Four of these stand outside a drone's battery box and tie its floor to the hub plate above. The clear distance between the two plates is 175 mm, and it must be alike at all four so that the box hangs true. One M4 screw enters each end on the post's axis, through a 3 mm plate, and reaches 7 mm in.

Other posts inside the box should carry the payload and batteries, 31 kg together. Assume they are slack. The load's centre lies 99 mm behind the front pair of yours and 52 mm ahead of the rear pair, so each rear post is pulled with 100 N in level flight and each front one with 52 N, and three times that in a gust. A landing leg's socket under the hub plate comes within 6 mm of each rear post's axis; otherwise there is open air all round, with rain. That makes 800 posts a year.

The load is small: 3 x 100 = 300 N of pull on a rear post. The thread therefore sets the diameter. I turn the post from 8 mm 6061 bar, which leaves 2 mm of wall round an M4 thread. The ring of metal there is 38 mm², so the gust gives 8 MPa.

Turning faces both ends square and holds the 175 mm length alike from post to post, which keeps the floor level with the hub.

Each end has 10 mm of thread for a screw that reaches 7 mm, and the tapping hole runs 2 mm deeper to leave room for the tap's point. A 0.5 mm chamfer on the outer edges keeps burrs from lifting the plates. The post needs no flats or shoulders, because both screws pull it against a flat plate.

CAD program (FreeCAD, mm):

```python
"""Box post."""

import FreeCAD as App
import Part
from FreeCAD import Vector

ARM_Z = 694
PITCH = {2.5: 0.45, 3: 0.5, 4: 0.7, 5: 0.8, 6: 1, 8: 1.25}
LEAD_IN = 0.5
PLATE_T = 3
HUB_GAP = 50
LOWER_TOP = ARM_Z - HUB_GAP / 2
LOWER_Z = LOWER_TOP - PLATE_T
POST_D = 8
POST_TAP = 10
FLOOR_Z = 488
FLOOR_TOP = FLOOR_Z + PLATE_T
BOX_H = LOWER_Z - FLOOR_TOP
UP, DOWN = Vector(0, 0, 1), Vector(0, 0, -1)


def drill(part, points, way, d, depth):
    """Holes in the part, from faces that look that way."""
    for p in points:
        part = part.cut(Part.makeCylinder(d / 2, depth, p, way * -1))
    return part


def tap(part, points, way, d, depth):
    """Blind tapped holes: the core runs three pitches deeper than the thread."""
    part = drill(part, points, way, d, depth)
    return drill(part, points, way, d - PITCH[d], depth + 3 * PITCH[d])


length = BOX_H
thread = 4

part = Part.makeCylinder(POST_D / 2, length)
part = part.makeChamfer(LEAD_IN, [e for e in part.Edges if isinstance(e.Curve, Part.Circle)])
part = tap(part, [Vector(0, 0, length)], UP, thread, POST_TAP)
part = tap(part, [Vector(0, 0, 0)], DOWN, thread, POST_TAP)

result = part
Part.show(result)
```
